Three of these connect a pump motor's windings in delta, so the yearly need is 18,000. Each bridges two brass M4 studs that stand 18 mm apart. The next pair is 18 mm to the side, with 380 V between pairs.

On each stud the part lies on a nut 7 mm across flats. A Ø9 washer, a spring washer and another nut press it down with 1.2 N·m. The other pieces on the stud leave 3.5 mm of its length for this part and for the thread that should stand out of the top nut.

It carries the current of one winding, 4.7 A, without warming the joint noticeably. The terminal box is closed against splashes but can be damp inside.

A flat strip with two holes does this job, and at 18,000 a year one press stroke can pierce and blank it. Brass C260 conducts well enough, does not rust in a damp box and matches the studs, so no corrosion couple forms. Tumbling removes the burrs, which would otherwise hold the contact faces apart.

The holes are Ø4.3 at 18 mm centres, so the link drops over both M4 studs with a little play for their position. The strip is 9 mm wide with round ends, the same as the washer, so the washer bears fully on it. That width also leaves 18 − 9 = 9 mm of air to the next link.

It is 0.91 mm thick. Beside a hole, the narrowest place, the section is (9 − 4.3) × 0.91 = 4.3 mm². At 4.7 A that is 1.1 A/mm², which is low for brass. About 2.6 mm of thread still stands out of the top nut.

CAD program (FreeCAD, mm):

```python
"""Terminal link. Bridges two studs for the delta connection"""

import FreeCAD as App
import Part
from FreeCAD import Vector

STUD_PITCH = 18
STUD_THREAD = 4
LINK_T = 0.91
WASHER = {4: (4.3, 9, 0.8), 6: (6.4, 12, 1.6), 10: (10.5, 20, 2), 16: (17, 30, 3)}  # ISO 7089: bore, outside, thickness

eye, width, _ = WASHER[STUD_THREAD]
r = width / 2
y = STUD_PITCH / 2

outline = Part.Wire([
    Part.LineSegment(Vector(r, -y, 0), Vector(r, y, 0)).toShape(),
    Part.Arc(Vector(r, y, 0), Vector(0, y + r, 0), Vector(-r, y, 0)).toShape(),
    Part.LineSegment(Vector(-r, y, 0), Vector(-r, -y, 0)).toShape(),
    Part.Arc(Vector(-r, -y, 0), Vector(0, -y - r, 0), Vector(r, -y, 0)).toShape(),
])
link = Part.Face(outline).extrude(Vector(0, 0, LINK_T))
for stud_y in (-y, y):
    link = link.cut(Part.makeCylinder(eye / 2, LINK_T + 2, Vector(0, stud_y, -1)))

result = link
Part.show(result)
```
